- Role: the outer upright of a pallet truck's lifting frame. It ties a fork to the battery box above it and steadies the outer end of the lift lever's pin.
- Datum: fork heel and floor. The fork's outer wall lies against it from 22 to 90 mm up.
- Also joined to it for good: a heel plate at the rear, 90 to 334 mm up, and a tie 768 to 802 mm up; a plate across the fork's front end, 100 mm ahead and up to 104 mm; the box's floor at 334 mm; its front wall, with its face 178 mm ahead; its top at 840 mm, from 86 mm ahead.
- A sheet cover closes the rear from 280 mm up, and slopes from 810 mm at the rear to the top.
- Lever pin: 25 mm, 52 mm ahead and 122 mm up, 24 kN fore and aft.
- A reamer for other bores must pass on an axis 116 mm ahead and 785 mm up.
- The tower starts 186 mm ahead. The chassis's foot plate, 71 to 76 mm up with the forks lowered, has its edge 184 mm ahead.
- 600 a year.

Everything on this side of the frame meets in one plane, so a single flat plate from fork to roof replaces a stack of brackets. It runs from 22 to 840 mm and is 178 mm deep, which keeps 8 mm to the tower and 6 mm to the foot plate.

The pin's bore is the place to check. In 9.53 mm of S355, 24 kN presses with 24,000 / (25 x 9.53) = 101 MPa. Nearly 40 mm of plate remain behind the bore.

The rear edge steps in by 3 mm above the heel, which gives the cover room, and the top corner follows the cover's slope. A 28 mm hole lets the reamer through to the bores inside.

The plate is laser-cut. Its edges are brushed on the flat blank, because it is too large to tumble and hands touch it. The 25 mm bore is reamed in the finished weldment, in line with the rest of the lever's axis.

The part in build123d (millimetres):

```python
"""Side plate."""

import math
from build123d import *

PLATE_T = 9.53
EDGE_BREAK = 0.3  # where a hand meets a piece that is too large to tumble, its cut edges are brushed on the flat blank
FORK_LOW = 22
LEVER_AT = (52, 122)
LINK_AT = (116, 785)
BIG_PIN_D = 25
BOX_L, BOX_TOP, BOX_RIDGE, BOX_EAVE = 178, 840, 86, 810
CRANE_HOLE_D = 28  # in line with the upper links' pins, whose lugs are reamed through it
COVER_LOW = 280


def outline(points, radius=0):
    """A polygon, drawn anticlockwise; a radius, if given, rounds all its corners."""
    area = sum(a[0] * b[1] - a[1] * b[0] for a, b in zip(points, [*points[1:], points[0]]))
    with BuildSketch() as shape:
        Polygon(*(points if area > 0 else points[::-1]), align=None)
        if radius:
            fillet(shape.vertices(), radius)
    return shape.sketch


def holes(d, *places):
    with BuildSketch() as shape:
        with Locations(*places):
            Circle(d / 2)
    return shape.sketch


def side_plate_blank():
    with BuildPart() as plate:
        with BuildSketch(Plane.XZ) as side:
            add(outline([(0, FORK_LOW), (BOX_L, FORK_LOW), (BOX_L, BOX_TOP), (BOX_RIDGE, BOX_TOP), (3, BOX_EAVE), (3, COVER_LOW - 4), (0, COVER_LOW - 10)]))
            fillet(side.vertices().group_by(Axis.X)[-1], 5)
            add(holes(BIG_PIN_D, LEVER_AT), mode=Mode.SUBTRACT)
            add(holes(CRANE_HOLE_D, LINK_AT), mode=Mode.SUBTRACT)
        extrude(amount=PLATE_T / 2, both=True)
    return plate.part


blank = side_plate_blank()
t = PLATE_T
bores = (BIG_PIN_D, CRANE_HOLE_D)

across = lambda edge: abs(edge.length - t) < 0.001
with BuildPart() as sheet:
    add(blank)
    cuts = sheet.faces().filter_by(lambda face: any(map(across, face.edges())))
    mouths = [edge for edge in cuts.edges() if edge.is_closed and round(edge.length / math.pi, 1) in bores]
    chamfer([edge for edge in cuts.edges() if not across(edge) and not edge.is_closed] + mouths, EDGE_BREAK)

result = sheet.part
```
